Each corner of a motion platform's deck rests on a welded block, closed at both ends by a rib; the shop needs 60 a year. Take the line through the two leg joints as zero, with x outward and y up. The rib joins a horizontal top plate, whose underside is at y = 328 from x = 75 to 395, to the end of a 40 mm thick bearing plate. That plate leans: its end runs from (314, 37) and (348, 57) at the bottom to (181, 266) and (216, 286) at the top. A leg at peak thrust loads the rib with up to 18 kN upward, acting at x = 0. The block also needs a point on its outside for an M6 earth screw.

A flat piece at this volume is laser-cut from 20 mm S355, with no forming. Its outline has five corners. The top edge matches the top plate's 320 mm, and the sides run down to a foot about 120 mm wide, so the whole end of the leaning plate lands on the rib and can be welded along both faces.

Just above the bearing plate the rib is still 290 mm wide. There 18 kN acts 242 mm from the section's middle: 4.36 kN·m, or 16 MPa in bending, and 3 MPa of direct stress on top. Stiffness and weld access matter more here than strength.

An M6 hole is tapped through at (335, 230), in the open area outside the bearing plate, where an earth lug lies flat.

The part in CadQuery (millimetres):

```python
"""Side rib."""

import math
import cadquery as cq

TOP_TILT = 30  # the upper swivels rise outward by this angle
PLATE_U = 290
PLATE_T = 40
PLATE_LOW = -125
RIB_T = 20
BLOCK_UNDER = 328
BLOCK_IN = 75
BLOCK_OUT = 395
EARTH_D = 6
RIB_EARTH = (335, 230)  # the earth screw's place, out and up from the leg joints; the face round it is masked from paint


def tilted(u, v):
    """Out and up from the upper joint centres, for a place u along the swivel axes and v across them."""
    c, s = math.cos(math.radians(TOP_TILT)), math.sin(math.radians(TOP_TILT))
    return (u * c - v * s, u * s + v * c)


RIB_HEEL = tilted(PLATE_U, PLATE_LOW)
SIDE_RIB = [(BLOCK_IN, BLOCK_UNDER), (RIB_HEEL[0] - 85, RIB_HEEL[1]), RIB_HEEL, tilted(PLATE_U + PLATE_T, PLATE_LOW), (BLOCK_OUT, BLOCK_UNDER)]


def rib(outline):
    return cq.Workplane("XY").polyline(outline).close().extrude(RIB_T / 2, both=True)


plate = rib(SIDE_RIB)

result = (
    plate.faces(">Z")
    .workplane(origin=(0, 0, 0))
    .pushPoints([RIB_EARTH])
    .hole(EARTH_D)
)
```
